Two of these upright plates hold a drone's flight camera between them. Datum: y forward from the frame's centre, z up from the ground, mm.

- Floor top at z = 6, roof underside at z = 38, both 2 thick; slots 2.1 wide and 7.56 long with round ends, at y = 36 and 67
- A fixed plate at z = 12 to 14 and a loose shelf at z = 30 to 32 cross it; each has a slit from its front edge, y = 42, back to y = 35, for a 2 mm sheet
- Posts limit it to between y = 29 and 72.8
- Camera: M2 pivot screw at y = 65, z = 26, and a second M2 screw 3 from it, straight above or below when the camera looks level; at least 50° of tilt
- With the roof and the post ahead removed, plate and shelf must lift out of the floor, and the plate then draw forward
- Crash knocks, damp, low cost; 1,600 a year

Floor, roof, shelf and fixed plate all locate this piece, so a flat profile does the whole job. I rout it from 2 mm phenolic laminate, which fits the slots.

Tabs 6 mm long and 1.9 mm high enter floor and roof. Round reliefs beside their roots let the shoulders seat, because a cutter can't leave a sharp corner there.

Two slits open to the rear make cross-laps. The shelf's is 2.05 mm, a push fit. The lower one is 4.2 mm high, because the plate has to rise 2.1 mm to free its floor tabs while the fixed plate stays where it is. It then draws forward off both.

The pivot is a 2.1 mm hole. Two curved slots at 3 mm radius, on opposite sides of it, take the second screw through 65° of tilt. Two headed screws won't go in side by side: M2 cap heads are 3.8 mm across, so at 3 mm centres they'd overlap by 0.8 mm. I therefore make the pivot screw a headless M2 set screw, driven in through its hole, threadlocked into the camera and ending flush with this plate's outer face or just below it. The cap screw in the slot clamps the tilt. The front corners are cut off at 1.5 mm.

The model, in OpenSCAD:

```openscad
// Camera plate. Drawn flat: x is the frame's y, and y its height.

$fn = 96;

PLATE_T = 2;
ARM_T = 6;
M2_CLEAR = 2.1;
SLOT_W = PLATE_T + 0.1;  // takes a plate's tab or edge; the sheet is within 0.05 of its size
TAB_H = PLATE_T - 0.1;  // tabs end just under the far face
RELIEF_R = 0.9;
CAP_H = 3;
WASHER_FLOOR = 1;
REAR_POST_H = 24;
Z_BOTTOM = CAP_H + WASHER_FLOOR;
Z_ARM = Z_BOTTOM + PLATE_T;
Z_MIDDLE = Z_ARM + ARM_T;
Z_DECK = Z_MIDDLE + PLATE_T;
Z_TOP = Z_DECK + REAR_POST_H;
Z_SHELF = 30;
CAMERA_FRONT = 71.7;
CAMERA_REAR = 30.2;
CAMERA_CORNER = 1.5;
CAMERA_TABS = [36, 67];
CAMERA_TAB_L = 6;
// the camera's headless M2 pivot screw; the one in the slot clamps its tilt
PIVOT_Y = 65;
PIVOT_Z = 26;
TILT_R = 3;
TILT_FROM = 85;
TILT_SWEEP = 65;
LAP_Y = 36;  // the camera plates are cross-lapped with the fixed plate and the shelf, and the slits meet here
CAMERA_LIFT = TAB_H + 0.2;
SHELF_SLIT = PLATE_T + 0.05;  // a push fit on the sheet

// An upright plate's outline with tabs at [y, z] on its edges, and a relief at each side of their roots.
module tabbed(corners, tabs, tab_length) {
    difference() {
        union() {
            polygon(corners);
            for (p = tabs)
                translate(p) square([tab_length, 2 * TAB_H], center = true);
        }
        for (p = tabs, side = [-1, 1])
            translate(p + [side * (tab_length / 2 + RELIEF_R), 0]) circle(RELIEF_R);
    }
}

// A round-ended slot along an arc about the origin.
module arc_slot(r, start, sweep, width) {
    steps = 26;
    angles = [for (i = [0:steps]) start + sweep * i / steps];
    polygon(concat(
        [for (a = angles) (r + width / 2) * [cos(a), sin(a)]],
        [for (i = [steps:-1:0]) (r - width / 2) * [cos(angles[i]), sin(angles[i])]]
    ));
    for (a = [start, start + sweep])
        rotate(a) translate([r, 0]) circle(d = width);
}

module shelf_slit() {
    hull()
        for (y = [CAMERA_REAR, LAP_Y])
            translate([y, Z_SHELF + PLATE_T / 2]) circle(d = SHELF_SLIT);
}

module fixed_plate_slit() {
    length = LAP_Y + RELIEF_R - CAMERA_REAR;
    translate([CAMERA_REAR - length, Z_MIDDLE - CAMERA_LIFT])
        offset(r = RELIEF_R) offset(delta = -RELIEF_R)
            square([2 * length, CAMERA_LIFT + SLOT_W]);
}

corners = [
    [CAMERA_REAR, Z_ARM],
    [CAMERA_FRONT - CAMERA_CORNER, Z_ARM],
    [CAMERA_FRONT, Z_ARM + CAMERA_CORNER],
    [CAMERA_FRONT, Z_TOP - CAMERA_CORNER],
    [CAMERA_FRONT - CAMERA_CORNER, Z_TOP],
    [CAMERA_REAR, Z_TOP]
];

linear_extrude(PLATE_T)
    difference() {
        tabbed(corners, [for (y = CAMERA_TABS, z = [Z_ARM, Z_TOP]) [y, z]], CAMERA_TAB_L);
        shelf_slit();
        fixed_plate_slit();
        translate([PIVOT_Y, PIVOT_Z]) {
            for (start = [TILT_FROM, TILT_FROM + 180])
                arc_slot(TILT_R, start, TILT_SWEEP, M2_CLEAR);
            circle(d = M2_CLEAR);
        }
    }
```
